An air clamp locks the shafts of a rotary table by squeezing a pack of thin discs. This is the disc that belongs to the shaft.

- Ten work in each clamp, between ten fixed discs. Each passes on 50 N m.
- Hub: shaft 54.97 mm; twelve M6 screws on a 67.5 mm circle, at every 22.5 degrees except 0, 90, 180 and 270. Clamped spacer rings cover the hub out to 80 mm.
- Friction zone: the fixed discs start at 110 mm diameter. Fixed lugs leave a free circle of 132.8 mm.
- The hub can't slide, yet the friction zone must shift up to 0.95 mm along the axis and spring back. No rotary play is allowed.
- Each disc has a 0.6 mm gap to run in, with 0.05 mm free on each side.
- The pack is wet with oil, which must escape quickly when the clamp closes.
- 6,000 a year.

A disc that is fixed at its hub but moves at its rim has to bend, so it is 0.5 mm spring steel, laser cut from hardened strip. That thickness leaves the 0.05 mm on each side.

Two circles of arc slots, at 42 and 49.5 mm radius, make it soft along the axis. Each circle has three slots of 102 degrees, and the second is turned by 60 degrees. The rim therefore hangs on long curved strips that bend easily endways but stay stiff against turning. There are no splines, so there is no play.

The outside is 130 mm, which gives a friction band from 110 to 130 mm and clears the lugs by 1.4 mm. Thirty-six radial slots, 1 mm wide and 11 mm long, cross this band and let the oil out. They stop 1 mm short of the edge, so the rim stays in one piece. The twelve 6.6 mm holes take the hub screws.

The part in FreeCAD (millimetres):

```python
"""Rotor disc."""

import math
import FreeCAD as App
import Part
from FreeCAD import Vector


def polar(r, angles):
    return [Vector(r * math.cos(math.radians(a)), r * math.sin(math.radians(a)), 0) for a in angles]


DISC = 0.5
ROTOR_DISC = (130, 55.2)
ROTOR_SLOTS = [(42, (0, 120, 240), 102, 1.6), (49.5, (60, 180, 300), 102, 1.6)]
CORNERS = range(45, 360, 90)
ROTOR_HOLES = (polar(33.75, [a + b for a in CORNERS for b in (-22.5, 0, 22.5)]), 6.6)


def punch(points, d):
    return [Part.makeCylinder(d / 2, DISC, p) for p in points]


def arc_slots(r, angles, span, width):
    slots = []
    for a in angles:
        start, end = a - span / 2, a + span / 2
        inner = polar(r - width / 2, (start, a, end))
        outer = polar(r + width / 2, (start, a, end))
        start_tip = polar(r, [start])[0] + polar(width / 2, [start - 90])[0]
        end_tip = polar(r, [end])[0] + polar(width / 2, [end + 90])[0]
        wire = Part.Wire([
            Part.Arc(outer[0], outer[1], outer[2]).toShape(),
            Part.Arc(outer[2], end_tip, inner[2]).toShape(),
            Part.Arc(inner[2], inner[1], inner[0]).toShape(),
            Part.Arc(inner[0], start_tip, outer[0]).toShape(),
        ])
        slots.append(Part.Face(wire).extrude(Vector(0, 0, DISC)))
    return slots


cuts = punch([Vector(0, 0, 0)], ROTOR_DISC[1])
cuts += punch(*ROTOR_HOLES)
for row in ROTOR_SLOTS:
    cuts += arc_slots(*row)
groove = Part.makeBox(11, 1, DISC, Vector(58.5 - 11 / 2, -1 / 2, 0))
for i in range(36):
    cuts.append(groove.rotated(Vector(0, 0, 0), Vector(0, 0, 1), i * 10))  # they let the oil out from between the faces

disc = Part.makeCylinder(ROTOR_DISC[0] / 2, DISC).cut(cuts)

result = disc
Part.show(result)
```
